- Top cover of an L-shaped measuring machine. It keeps dust off rails and ropes, and nobody stands on it.
- Datum: front left floor corner; x right, y back, z up, in mm.
- Outer panels: faces at x = 0, y = 0, x = 1140 and y = 1015, tops at z = 2013. The work bay, x below 512 and y below 552, stays open.
- Frame: M6 threads in spacers that end at z = 2132, at (726, 45), (1061, 45), (1065, 970), (45, 943.5) and (45, 743.5).
- Earth: a lead from the left panel ends on an M6 press-in stud in the roof, at (110, 840), pointing down.
- Two bevelled strips close the sides toward the bay. Each rises from z = 2059 at the bay's wall to a flat flange with its top at z = 2132, at x = 581 to 608 and y = 621 to 648. Their outer ends are open.
- The highest moving part inside reaches z = 2037.
- Two fitters lift it on. The whole machine may be 2400 high.
- 40 a year.

A shallow pan in one piece sheds dust and has no seam on top. It is 2 mm DC01, laser cut and folded, then welded to the two bevelled strips and coated with them.

The four outer sides fold down 118 mm, from z = 2134 to 2016. That stiffens the edges and hides the gap above the panels. The 3 mm left over the panels' tops means the roof rests on its five spacers alone.

Toward the bay the sheet is cut flat and lies 25 mm over each strip's flange, which gives the weld an overlap. The front and left folds run on past the flat top as gables, cut to the strips' slope, and close the strips' open ends without extra pieces.

Sheet area is about 1.16 m², so the roof weighs 1.16 x 0.002 x 7850 = 18 kg. The strips add about 3 kg, and two fitters can lift the whole to 2.1 m.

The part in CadQuery (millimetres):

```python
"""Roof. X and y are those of the datum; z = 0 is the roof's top, 2134 above the floor."""

import math
import cadquery as cq

WIDTH, DEPTH, HEIGHT = 1140, 1015, 2134
BAY_X, BAY_Y = 512, 552  # the two walls of the work bay
CAP_Z = 2016
BEVEL_Z, BEVEL = 2059, 71
SHEET = 2
BEND_R = 2
FRAME_INSET = 45
CLEARANCE = 6.6
STUD_D = 6
UP = cq.Vector(0, 0, 1)

TOWER = [(BAY_X, 0), (WIDTH, 0), (WIDTH, DEPTH), (0, DEPTH), (0, BAY_Y), (BAY_X, BAY_Y)]
FRAME_CORNERS = [(x + (FRAME_INSET if x < WIDTH else -FRAME_INSET), y + (FRAME_INSET if y < DEPTH else -FRAME_INSET)) for x, y in TOWER]
FRAME_SIDES = [(cq.Vector(*a), cq.Vector(*b)) for a, b in zip(FRAME_CORNERS, FRAME_CORNERS[1:] + FRAME_CORNERS[:1])]


def on_frame(*spots):
    """Places on top of the frame, each as (rail, distance from its middle)."""
    places = []
    for rail, along in spots:
        a, b = FRAME_SIDES[rail]
        place = (a + b) * 0.5 + (b - a).normalized() * along
        places.append((place.x, place.y))
    return places


SPACER_SPOTS = (0, -100), (0, 235), (2, -495), (3, -160), (3, 40)
ROOF_SPACERS = on_frame(*SPACER_SPOTS)


def flange(a, b, width, grown=0):
    """A square flange folded down on the edge a to b of a sheet's outer face."""
    a, b, bend = cq.Vector(*a), cq.Vector(*b), BEND_R + SHEET
    along, length = (b - a).normalized(), (b - a).Length
    outward = along.cross(UP)
    s = math.sqrt(0.5)
    # local x leads off the edge, local y points down
    knee = (
        cq.Workplane(cq.Plane(origin=a, xDir=outward, normal=along))
        .moveTo(0, 0)
        .threePointArc((bend * s, bend - bend * s), (bend, bend))
        .lineTo(BEND_R, bend)
        .threePointArc((BEND_R * s, bend - BEND_R * s), (0, SHEET))
        .close()
        .extrude(length)
    )
    leg = (
        cq.Workplane(cq.Plane(origin=a - along * grown, xDir=outward, normal=along))
        .moveTo(BEND_R, bend)
        .lineTo(bend, bend)
        .lineTo(bend, width)
        .lineTo(BEND_R, width)
        .close()
        .extrude(length + 2 * grown)
    )
    return knee.union(leg)


x, y, drop = BAY_X + BEVEL, BAY_Y + BEVEL, HEIGHT - CAP_Z
bend = BEND_R + SHEET

# A flat sheet with its outer face on z = 0; the four outer sides are folded down
corners = [(x, bend), (WIDTH - bend, bend), (WIDTH - bend, DEPTH - bend), (bend, DEPTH - bend), (bend, y), (x, y)]
roof = cq.Workplane("XY").polyline(corners).close().extrude(-SHEET)
for a, b in zip(corners[:4], corners[1:5]):
    roof = roof.union(flange(a, b, drop, grown=BEND_R - 0.2))

for start, thickness, plane in ((BAY_X, -SHEET, "XZ"), (BAY_Y, SHEET, "YZ")):  # gables that close the fascias' ends
    gable = (
        cq.Workplane(plane)
        .polyline([(start, -drop), (start + BEVEL, -drop), (start + BEVEL, -4), (start + BEVEL - 4, -4), (start, BEVEL_Z - HEIGHT)])
        .close()
        .extrude(thickness)
    )
    roof = roof.union(gable)

# Clearance holes for the roof screws, and the earth stud's hole
roof = roof.cut(cq.Workplane("XY").pushPoints(ROOF_SPACERS).circle(CLEARANCE / 2).extrude(-SHEET))
roof = roof.cut(cq.Workplane("XY").center(110, 840).circle(STUD_D / 2).extrude(-SHEET))

result = roof
```
